- Holds the lower ends of 104 cells, 18.4×65 mm, in a battery pack. UL 94 V-0; 1 m drops with a 5 kg block.
- Datum: centre of the cell pattern, on the holder's underside; mm.
- Cells: 13 rows 17.8 apart in x, eight to a row at 20.2, alternate rows shifted 10.1. Lower ends at z 1.3.
- Welded plates below: six over two rows, one over the +x row, 0.2 and 0.4 thick, up to 8.4 V between neighbours.
- Mating holder above: posts meet at z 33.8, at (±53.4,81.2) and (±78.5,−85.8); 2.9×13 screws come down through 3 mm.
- Case: bosses at (±122.5,−46.3), (±122.5,57.7), z 0; 5.6 pegs rise 3 into the posts. Ribs at x ±118.2, y −91 and 87.4; screw ear at x −16.5 reaches y 80.6.
- Circuit board: back face at y −91.8; 2.9 screws at x −99.3, 7.5 and 63.7, z 12.3.
- 30,000 a year.

With 104 pockets in one piece, moulding is the only sensible process at this volume. PC-ABS V0 gives the toughness for drops and the flame rating.

The frame is 10 mm high. Pockets are 18.5 mm at the bottom and open to 18.8 mm, with a lead-in above, so a whole row of cells drops in. The walls between neighbouring pockets are at least 1.4 mm below the lead-in. A lip 1.2 mm thick stops each cell. Windows 0.6 mm larger all round than the plates cut through it for welding, and raised lands stay between neighbouring plates.

The posts rise to mid-height with pilot holes 11 mm deep, for 10 mm of screw. From below they are bored 6.3 mm, which takes the pegs and cores the plastic.

Four feet, 3 mm thick, reach past the ends to the case's bosses. The board's three screw holes lie across the mould's pull, so one slide forms them.

CAD program (CadQuery, mm):

```python
"""Lower holder, its underside at z 0. The centre of the cell pattern is at (16.5, 7.3), not at the origin."""

import cadquery as cq

RIM = 44
DRAFT = 1
RIB_DRAFT = 0.5
EAR_REACH = 8.4
EAR_TIP = 3
EAR_FOOT = EAR_TIP + EAR_REACH
CLEAR_D = 3.4
PILOT_D = 2.3
ROWS, PER_ROW, PITCH, ROW_PITCH, BLOCK_X, BLOCK_Y = 13, 8, 20.2, 17.8, 16.5, 7.3
POCKET_D, POCKET_L, LEAD_IN, LIP, HOLDER_H = 18.5, 65.2, 0.3, 1.2, 10  # cell holder 18650
HOLDER_L, HOLDER_FRONT, HOLDER_BACK = 236, -83.5, 94.5
HOLDER_LEFT, HOLDER_RIGHT = BLOCK_X - HOLDER_L / 2, BLOCK_X + HOLDER_L / 2
FOOT_W, FOOT_T = 9, 3
FEET = [(x, y) for x in (HOLDER_LEFT - 4.5, HOLDER_RIGHT + 4.5) for y in (-39, 65)]  # screwed to the base
HALF_BLOCK, WINDOW_H = POCKET_L / 2 + LIP, 1.6
RAIL_TOP = RIM - HALF_BLOCK
ROW_X = [BLOCK_X + (row - ROWS // 2) * ROW_PITCH for row in range(ROWS)]
ROW_Y = [BLOCK_Y + (-1) ** row * PITCH / 4 for row in range(ROWS)]  # even rows stand positive end up
ALONG = [(k - (PER_ROW - 1) / 2) * PITCH for k in range(PER_ROW)]
CELLS = [(row, ROW_X[row], ROW_Y[row] + y) for row in range(ROWS) for y in ALONG]
POST_BACK, POST_FRONT, POST_SPAN, POST_D, POST_BORE = 88.5, -78.5, 157, 9.4, 6.3
POST_PILOT, CORE_FLOOR = 11, 3
POSTS = [(ROW_X[3], POST_BACK), (ROW_X[9], POST_BACK), *[(BLOCK_X + s * POST_SPAN / 2, POST_FRONT) for s in (-1, 1)]]
LOBE_R = 6.7
WAIST = 10.5
TAB_W = 5.6
END_TAB_W = 11.5
TAB_END = -90.5 - ROW_Y[0]
BOARD_BACK = HOLDER_FRONT - 1
SCREW_ROWS = ((0, 1), (6, 1), (10, -1))  # row and side of each screw, clear of the posts
BOARD_SCREWS = [(ROW_X[row] + s * 7.5, -21.5) for row, s in SCREW_ROWS]


def outline(corners):
    points = [corner[:2] for corner in corners]
    plan = cq.Sketch().polygon(points + points[:1])
    for x, y, radius in corners:
        plan = plan.reset().vertices(cq.selectors.NearestToPointSelector((x, y, 0))).fillet(radius)
    return plan.reset()


def plate_outline(rows, grow=0):
    """A plate over one row or two, about the middle of the row that has the tab."""
    first, last = ALONG[0], ALONG[-1]
    middles = [(k * ROW_PITCH, -k * PITCH / 2) for k in range(rows)]
    plate = (
        cq.Sketch()
        .push(middles)
        .rect(WAIST + 2 * grow, last - first)
        .push([(x, y + along) for x, y in middles for along in ALONG])
        .circle(LOBE_R + grow)
        .push([(0, (first + TAB_END) / 2)])
        .rect((TAB_W if rows == 2 else END_TAB_W) + 2 * grow, first - TAB_END)
        .reset()
    )
    if rows == 2:
        low, high = first - PITCH / 2 - 0.5 - grow, last + 6 + grow
        plate = plate.polygon([(0, low), (ROW_PITCH, low), (ROW_PITCH, high - PITCH / 2), (0, high), (0, low)])
    return plate.clean()


def copies(shape, places, z=0):
    """The shape, repeated at each place."""
    return cq.Workplane(origin=(0, 0, z)).pushPoints(places).eachpoint(lambda loc: shape.moved(loc), True)


def cell_pockets():
    mouth = POCKET_D / 2 + 0.14
    pocket = (
        cq.Workplane("XZ")
        .polyline([(0, LIP), (POCKET_D / 2, LIP), (mouth, HOLDER_H - 1), (mouth + LEAD_IN, HOLDER_H), (0, HOLDER_H)])
        .close()
        .revolve(360, (0, 0, 0), (0, 1, 0))
    )
    return copies(pocket.val(), [(x, y) for _, x, y in CELLS])


def coring():
    """Blind holes, by radius, that even out the walls between the pockets and along the edges."""
    gap = (ROW_PITCH ** 2 + PITCH ** 2 / 4) / (2 * ROW_PITCH)
    between = [(x + s * gap, y) for row, x, y in CELLS for s in (1, -1) if 0 <= row + s < ROWS]
    between += [(x, ROW_Y[1] + y) for y in ALONG for x in (HOLDER_LEFT + 4.5, HOLDER_RIGHT - 4.5)]
    between += [(BLOCK_X + s * (POST_SPAN / 2 + 6.5), HOLDER_FRONT + 3) for s in (1, -1)]
    edges = [(x + s * 7, HOLDER_BACK - 3.5) for x, _ in POSTS[:2] for s in (1, -1)]
    edges += [(x + s * 4.5, HOLDER_FRONT + 3.3) for x in ROW_X[1::2] for s in (1, -1)
              if all(abs(x + s * 4.5 - screw) > 6.5 for screw, _ in POSTS[2:] + BOARD_SCREWS)]
    return {1.1: between, 2: edges}


def post_bores():
    bore = cq.Solid.makeCone(POST_BORE / 2, POST_BORE / 2 - 0.3, HALF_BLOCK - (POST_PILOT + 1.5))
    return copies(bore, POSTS)


def board_pilots():
    return (
        cq.Workplane("XZ", origin=(0, BOARD_BACK, RIM - RAIL_TOP))
        .pushPoints(BOARD_SCREWS)
        .circle(PILOT_D / 2)
        .extrude(17 / 2, both=True)
    )


notch = [(EAR_FOOT, HOLDER_BACK, 2), (4.5, HOLDER_BACK - 7, 5)]
plan = outline([(HOLDER_LEFT, HOLDER_FRONT, 1), (HOLDER_RIGHT, HOLDER_FRONT, 1), (HOLDER_RIGHT, HOLDER_BACK, 5), *notch,
                *[(-x, y, r) for x, y, r in reversed(notch)], (HOLDER_LEFT, HOLDER_BACK, 1)])
frame = cq.Workplane("XY").placeSketch(plan).extrude(HOLDER_H, taper=RIB_DRAFT)

# half pockets at the short ends of the rows
half_pockets = (
    cq.Sketch()
    .push([(ROW_X[row], HOLDER_BACK) for row in (1, 7, 11)] + [(x, POST_FRONT) for x in ROW_X[::2]])
    .circle(9)
    .push([(BLOCK_X, (HOLDER_FRONT + 3 + HOLDER_BACK - 1.3) / 2)])
    .rect(HOLDER_L, HOLDER_BACK - HOLDER_FRONT - 4.3, mode="i")
    .reset()
    .clean()
)
frame = frame.cut(
    cq.Workplane("XY")
    .placeSketch(half_pockets.moved(cq.Location(cq.Vector(0, 0, HOLDER_H))))
    .extrude(-HOLDER_H, taper=RIB_DRAFT)
)
frame = frame.union(copies(cq.Solid.makeCone(POST_D / 2, POST_D / 2 - 0.5, HALF_BLOCK), POSTS))

# feet, pilot holes in the posts, and bosses for the board's screws
feet = (
    cq.Workplane("XY")
    .pushPoints(FEET)
    .circle(FOOT_W / 2)
    .extrude(FOOT_T)
    .pushPoints([(x + (2.5 if x < 0 else -2.5), y) for x, y in FEET])
    .rect(5, FOOT_W)
    .extrude(FOOT_T)
    .pushPoints(FEET)
    .circle(CLEAR_D / 2)
    .cutThruAll()
)
frame = frame.union(feet)
post_pilot = cq.Solid.makeCone(PILOT_D / 2 - 0.07, PILOT_D / 2 + 0.05, POST_PILOT)
frame = frame.cut(copies(post_pilot, POSTS, HALF_BLOCK - POST_PILOT))
bosses = (
    cq.Workplane("XY")
    .pushPoints([(x, BOARD_BACK + 3.9) for x, _ in BOARD_SCREWS])
    .rect(6, 8)
    .extrude(15.5, taper=RIB_DRAFT)
)
frame = frame.union(bosses).cut(board_pilots())
slots = (
    cq.Workplane("XY")
    .pushPoints([(ROW_X[row] + s * 10, HOLDER_FRONT + 3.4) for row, s in SCREW_ROWS])
    .slot2D(8, 4)
    .extrude(HOLDER_H - 1.8, taper=DRAFT)
)
frame = frame.cut(slots).cut(cell_pockets())

# windows for the plates, with lands between them
bridge = cq.Workplane("XY").placeSketch(plate_outline(2, 0.6)).extrude(WINDOW_H)
single = cq.Workplane("XY").placeSketch(plate_outline(1, 0.6)).extrude(WINDOW_H)
frame = frame.cut(copies(single.val(), [(ROW_X[-1], ROW_Y[0])]))
frame = frame.cut(copies(bridge.val(), [(x, ROW_Y[0]) for x in ROW_X[:-1:2]]))

for radius, places in coring().items():
    frame = frame.cut(copies(cq.Solid.makeCone(radius - 0.1, radius, HOLDER_H - CORE_FLOOR), places, CORE_FLOOR))
frame = frame.cut(post_bores())

result = frame
```
